The lower rear skin of a rescue drone's hull closes the space behind the jacket bay against spray and sand. The workshop makes 20 a year and can make its own forming tools.

In mm, with x from the middle, y aft and z up from the floor:

- The outside is faired from 146 wide with its belly at z = 96 (y = 153) to 114 wide with its belly at z = 106 (y = 242). Frames are bonded inside both ends.
- The upper skin meets it at z = 206.
- Two arm sockets, 29.6 across, leave the hull 27° aft of square and rise 4°. Their joint faces centre on (±142.5, 216.7, 209.2). From 19 inboard of those faces they widen to 34.
- An M2.5 screw enters each socket 32 inboard of its face, 25° below horizontal, from the front on port and from behind on starboard.
- Leg spigots of 19.8 pass through at y = 169, z = 119.

Frames and sockets are glued to the inside, so that is the face that must be true. Polycarbonate sheet of 3 mm is drawn over a raised tool, which fixes the inside, and ends up about 2 mm thick. It takes knocks, and one tool made in the workshop serves twenty a year.

The sides lean 1.5° for release. The seam at z = 206 runs within 3 mm of each socket's axis along the stub, so the shell holds about half a stub and has hardly any undercut there. The stubs are flared into the flank, which avoids a sharp corner in the draw.

Inside, each stub has a radius of 15, leaving 0.2 for glue round the socket. It stops 20 from the joint face, 1 short of the socket's wider end. The leg holes are 20.5 and the screw holes 2.9. All are drilled after forming.

The part in CadQuery (millimetres):

```python
"""Stern shell."""

import math
import cadquery as cq

MOTOR_X, MOTOR_Y, MOTOR_Z = 306, 300, 222
SWEEP, DIHEDRAL = 27, 4
SEAM = 206
SEAM_GAP = 0.18
WALL = 2
LEAN = 1.5
SPINE_HALF = 26
BAY_REAR = 153
TAIL = 242
HULL = [  # y, half width, keel, widest line, back, spine above the back, fullness above and below
    (-308, 6, 220, 226, 232, 0, 2, 2), (-306, 21, 207, 224, 241, 0, 2.2, 2.2), (-300, 37, 193, 220, 250, 0, 2.5, 2.5),
    (-283, 53, 168, 211, 260, 0, 2.6, 2.8), (-255, 64, 141, 206, 267, 0, 2.6, 2.9), (-220, 70, 119, 206, 275, 0, 2.6, 3.6),
    (-170, 72, 102, 206, 283, 0, 2.5, 5.5), (-124, 73, 96, 206, 287, 2, 2.5, 6), (-30, 73, 96, 206, 286, 9, 2.5, 6),
    (80, 73, 96, 206, 276, 20, 2.6, 6), (153, 73, 96, 206, 267, 28, 2.8, 6), (185, 70, 98, 206, 264, 30, 3, 5),
    (215, 63, 102, 206, 262, 31, 3.4, 2.8), (242, 57, 106, 206, 261, 31, 3.8, 2.2), (262, 52, 109, 206, 260, 31, 3.8, 2.1)]
STUB_R, STUB_END, STUB_STOCK = 17, -204, 10
FLARE = [(0, 0), (42, 0), (56, 0.3), (69, 1.6), (80, 4.3), (88, 8.2), (94, 13.5), (98, 19), (101, 25), (103, 30)]  # per cent of the way to the flank, growth in radius
LEG_Y = 169
LEG_Z = 119
SPIGOT_HOLE = 20.5
JOINT = -184
KEY_Z = -32
KEY_ANGLE = 25


def holes(places, d, depth, above=0):
    """Holes that start at each place, or so far above it, and run down its z."""
    cylinder = cq.Solid.makeCylinder(d / 2, depth + above, cq.Vector(0, 0, -depth))
    return cq.Workplane("XY").newObject([cylinder.moved(place) for place in places])


def facing(point, way):
    return cq.Location(cq.Plane(point, (0, 0, 1), way))


def polar(r, angle):
    return r * math.cos(math.radians(angle)), r * math.sin(math.radians(angle))


def running(steps):
    """Running totals, from 0."""
    run = [0]
    for step in steps:
        run.append(run[-1] + step)
    return run


def evened(rows, count):
    """Rows at even steps, on curves through the given ones that never overshoot them."""
    steps = [math.hypot(b[0] - a[0], max(abs(v - u) for u, v in zip(a[1:5], b[1:5]))) for a, b in zip(rows, rows[1:])]
    rates = [[(v - u) / h for u, v in zip(a, b)] for a, b, h in zip(rows, rows[1:], steps)]
    slopes = [rates[0], *([2 * p * q / (p + q) if p * q > 0 else 0 for p, q in zip(a, b)] for a, b in zip(rates, rates[1:])), rates[-1]]
    run, out = running(steps), []
    for i in range(count):
        s = i * run[-1] / (count - 1)
        k = min(sum(v <= s for v in run), len(steps)) - 1
        t, h = (s - run[k]) / steps[k], steps[k]
        out.append([(1 + 2 * t) * (1 - t) ** 2 * a + t * (1 - t) ** 2 * h * p + t * t * (3 - 2 * t) * b + t * t * (t - 1) * h * q
                    for a, b, p, q in zip(rows[k], rows[k + 1], slopes[k], slopes[k + 1])])
    return out


def station(y, half, keel, widest, back, spine, n_up, n_down):
    """Points round one cross-section, from the keel; both halves lean in by the mould's draft."""
    quarters = []
    for high, n, count in ((keel - widest, n_down, 10), (back - widest, n_up, 15)):
        fine = []
        for k in range(201):
            c, s = polar(1, k * 0.45)
            r = (abs(c) ** n + s ** n) ** (-1 / n)
            x = (half - math.tan(math.radians(LEAN)) * abs(high) * r * s) * r * c
            fine.append(cq.Vector(x, y, widest + high * r * s + (high > 0) * spine * s / (1 + (x / SPINE_HALF) ** 6)))
        run = running((b - a).Length for a, b in zip(fine, fine[1:]))
        quarter = []
        for k in range(count):
            s = run[-1] * k / count
            i = sum(v <= s for v in run) - 1
            quarter.append(fine[i] + (fine[i + 1] - fine[i]) * ((s - run[i]) / (run[i + 1] - run[i])))
        quarters.append(quarter + [fine[-1]])
    port = quarters[0][::-1] + quarters[1][1:]
    return port + [cq.Vector(-p.x, p.y, p.z) for p in port[-2:0:-1]]


def hoop(points):
    return cq.Wire.assembleEdges([cq.Edge.makeSpline(points, periodic=True, parameters=list(range(len(points) + 1)))])


def inward(net, depth):
    """A net of rings, moved square to its own surface."""
    return [[p - (net[min(i + 1, len(net) - 1)][k] - net[max(i - 1, 0)][k]).cross(ring[(k + 1) % len(ring)] - ring[k - 1]).normalized() * depth
             for k, p in enumerate(ring)] for i, ring in enumerate(net)]


STATIONS = [station(*row) for row in evened(HULL, 32)]


def fuselage(inset=0):
    """The body without its arm stubs, so far inside the outer surface."""
    net = inward(STATIONS, inset)
    nose = [p + cq.Vector(0, inset, 0) for p in STATIONS[0]]
    tail = [cq.Vector(p.x, HULL[-1][0] + inset, p.z) for p in net[-1]]
    return cq.Workplane(obj=cq.Solid.makeLoft([hoop(ring) for ring in (nose, *net[1:-1], tail)]))


FINE_HULL = evened(HULL, 200)


def flank(y, z):
    """How far the side of the body is from its middle."""
    k = sum(row[0] < y for row in FINE_HULL)
    a, b = FINE_HULL[k - 1], FINE_HULL[k]
    _, half, keel, widest, back, _, n_up, n_down = (u + (v - u) * (y - a[0]) / (b[0] - a[0]) for u, v in zip(a, b))
    high, n = (back - widest, n_up) if z > widest else (widest - keel, n_down)
    return (half - math.tan(math.radians(LEAN)) * abs(z - widest)) * (1 - (abs(z - widest) / high) ** n) ** (1 / n)


def arm(side):
    """The frame of a rear arm, x outward along it from the motor."""
    return (cq.Location((side * MOTOR_X, MOTOR_Y, MOTOR_Z))
            * cq.Location((0, 0, 0), (0, 0, 1), 90 - side * (90 - SWEEP))
            * cq.Location((0, 0, 0), (0, 1, 0), -DIHEDRAL))


ROOTS = [arm(side) * facing((JOINT, 0, 0), (1, 0, 0)) for side in (1, -1)]  # z outward from the joint face, x up
KEY_TURN = cq.Location((0, 0, 0), (0, 0, 1), 90 + KEY_ANGLE)


def stub(inset):
    """The rear port arm stub, flared into the flank; its flare stops short of the bay."""
    place, net = cq.Plane(arm(1)), []
    for percent, growth in evened(FLARE, 24):
        ring = []
        for angle in range(90, 450, 20):
            short = 0.72 * max(-polar(1, angle)[0], 0) ** 1.5
            tip = foot = place.toWorldCoords((STUB_END + STUB_STOCK, *polar(STUB_R + growth * (1 - short), angle)))
            for _ in range(12):
                foot = foot + place.xDir * (flank(foot.y, foot.z) - foot.x)
            ring.append(tip + (foot - tip) * (percent / 100))
        net.append(ring)
    tip = [place.toWorldCoords((STUB_END + STUB_STOCK + inset, *polar(STUB_R - inset, angle))) for angle in range(90, 450, 20)]
    wires, root = [hoop(ring) for ring in (tip, *inward(net, inset)[1:])], hoop([p - place.xDir * 110 for p in tip])
    lofts = cq.Solid.makeLoft(wires), cq.Solid.makeLoft([wires[-1], root], True)
    sides = [face for loft in lofts for face in loft.Faces() if face.geomType() != "PLANE"]
    ends = [cq.Face.makeFromWires(wires[0]), cq.Face.makeFromWires(root)]
    return cq.Workplane(obj=cq.Solid.makeSolid(cq.Shell.makeShell(sides + ends)))


def hull(inset=0):
    port = stub(inset)
    return fuselage(inset).union(port).union(port.mirror("YZ"))


def key_screws():
    return [root * KEY_TURN * facing((STUB_R, 0, KEY_Z), (1, 0, 0)) for root in ROOTS]


def leg_axes(x):
    return [facing((side * x, LEG_Y, LEG_Z), (side, 0, 0)) for side in (1, -1)]


def skin():
    ends = [root * cq.Location((0, 0, STUB_END - JOINT + 20)) for root in ROOTS]
    return hull().cut(hull(WALL)).cut(holes(ends, 3 * STUB_R, 20))


bay = (
    cq.Workplane("XY", origin=(0, BAY_REAR, 80))
    .box(300, TAIL - BAY_REAR, SEAM - SEAM_GAP / 2 - 80, centered=(True, False, False))
)

result = (
    skin()
    .intersect(bay)
    .cut(holes(leg_axes(75), SPIGOT_HOLE, 32))
    .cut(holes(key_screws(), 2.9, 4, above=2))
)
```
